This gear turns the drive wheel's axle in the gearbox of a cargo robot. One sits in each of two gearboxes: 1,000 a year.

It runs at 115 rpm with a right-hand helical pinion of 18 teeth, normal module 1.25 and 20° pressure angle, at 70 mm centres. The ratio is 5:1. Peak torque on the axle is 58 N m, in both directions.

Datum is the shoulder on the axle that the gear rests against, 32 mm in diameter. The gear's seat on the axle is ground to 28.03 mm and is 17 mm long; a keyseat can be cut in it. A gear on the neighbouring shaft passes 19 mm from the shoulder. The housing's bore round the gear is 124 mm.

A magnetic speed sensor reads the tooth tips. Its face is 60.5 mm from the axle's axis and needs a gap of about 1 mm. Grease for life, sealed.

Five times 18 is 90 teeth, and 70 mm centres then fix the helix at 15.4°, left hand. The tips come to 119.2 mm, which leaves the sensor 0.9 mm. That sensor needs magnetic teeth, so plastic is out.

Peak torque gives 58/0.0583 = 994 N at the pitch circle. On a face 16 mm wide that is 994/(16 × 1.25) = 50 MPa nominal, or about 200 MPa at the root with tooth form and notch. Case-hardened 16MnCr5 takes that in both directions and resists wear in grease. The 16 mm also leave 3 mm to the neighbouring gear.

The blank is a plain turned disc with no hub or web, so the teeth are supported over their full width. It is broached, hobbed and hardened, and the bore is ground last to 28 mm to true it up.

The 0.03 mm press fit centres the gear. It presses with about 100 MPa on 15 mm of length, and at a friction of 0.12 holds about 200 N m, over three times the peak torque, in both directions. It also holds the gear against the helix's thrust, 994 × tan 15.4° or about 270 N, which points away from the shoulder in one direction of torque. An 8 mm key is the backup if the fit should slip.

CAD program (FreeCAD, mm):

```python
"""Final gear. The axle's shoulder lies at z = -16, and the gear reaches from there to z = -32."""

import math
import FreeCAD as App
import Part
from FreeCAD import Vector


def sin(angle):
    return math.sin(math.radians(angle))


def cos(angle):
    return math.cos(math.radians(angle))


def tan(angle):
    return math.tan(math.radians(angle))


PINION_TEETH, WHEEL_TEETH, BACKLASH = 18, 90, 0.08
FIRST_MODULE = 1
FINAL_MODULE = 1.25
FIRST_CENTRES = 56
HELIX = math.degrees(math.acos(FIRST_MODULE * (PINION_TEETH + WHEEL_TEETH) / 2 / FIRST_CENTRES))
FINAL_Z = -24
FINAL_W = 16
FINAL_BORE = 28
KEYS = {"final": (8, 7, 14, 4)}  # DIN 6885 A: width, height, length, depth in the shaft


def half_section(points):
    """A turned piece's section through (diameter, z) points."""
    corners = [Vector(d / 2, 0, z) for d, z in points]
    return Part.Face(Part.makePolygon(corners + corners[:1]))


def pitch_d(module, teeth):
    return module * teeth / cos(HELIX)


def helical(module, teeth, hand, middle, width):
    """Involute teeth of 20 degrees; a tooth points along +x at the middle of the face."""
    pitch, across = pitch_d(module, teeth) / 2, math.atan(tan(20) / cos(HELIX))
    base, root, tip = pitch * math.cos(across), pitch - 1.25 * module, pitch + module
    twist = hand * math.degrees(width * tan(HELIX) / pitch)

    def flank(r, side, tooth):
        roll = math.acos(min(base / r, 1))
        half = (math.pi / teeth - BACKLASH / pitch) / 2 + math.tan(across) - across - math.tan(roll) + roll
        angle = 360 * tooth / teeth + side * math.degrees(half) - twist / 2
        return Vector(r * cos(angle), r * sin(angle), 0)

    def spline(points):
        curve = Part.BSplineCurve()
        curve.interpolate(points)
        return curve.toShape()

    radii = [root + (tip - root) * k / 4 for k in range(5)]
    edges = []
    for k in range(teeth):
        edges += [
            spline([flank(r, -1, k) for r in radii]),
            Part.makeLine(flank(tip, -1, k), flank(tip, 1, k)),
            spline([flank(r, 1, k) for r in reversed(radii)]),
            Part.makeLine(flank(root, 1, k), flank(root, -1, (k + 1) % teeth)),
        ]
    rim = Part.Wire(edges)

    # The rim climbs a straight spine, and a helix around it sets the twist
    spine = Part.Wire(Part.makeLine(Vector(0, 0, 0), Vector(0, 0, width)))
    helix = Part.Wire(Part.makeHelix(360 / abs(twist) * width, width, 1, 0, twist < 0).Edges)
    sweep = Part.BRepOffsetAPI.MakePipeShell(spine)
    sweep.setAuxiliarySpine(helix, True, 0)
    sweep.add(rim)
    sweep.build()
    sweep.makeSolid()
    return sweep.shape().translated(Vector(0, 0, middle - width / 2))


def keyway_reach(name, d):
    return d / 2 + KEYS[name][1] - KEYS[name][3] + 0.3


def keyway(name, d):
    return Part.makeBox(keyway_reach(name, d), KEYS[name][0], 200, Vector(0, -KEYS[name][0] / 2, -100))


module = FINAL_MODULE
hand = -1
middle = FINAL_Z
width = FINAL_W
bore = FINAL_BORE
key = "final"

z0, z1 = middle - width / 2, middle + width / 2
wheel = helical(module, WHEEL_TEETH, hand, middle, width)
section = half_section([(0, z0), (bore + 1, z0), (bore, z0 + 0.5), (bore, z1 - 0.5), (bore + 1, z1), (0, z1)])
wheel = wheel.cut(section.revolve(Vector(0, 0, 0), Vector(0, 0, 1), 360))
wheel = wheel.cut(keyway(key, bore))

result = wheel
Part.show(result)
```
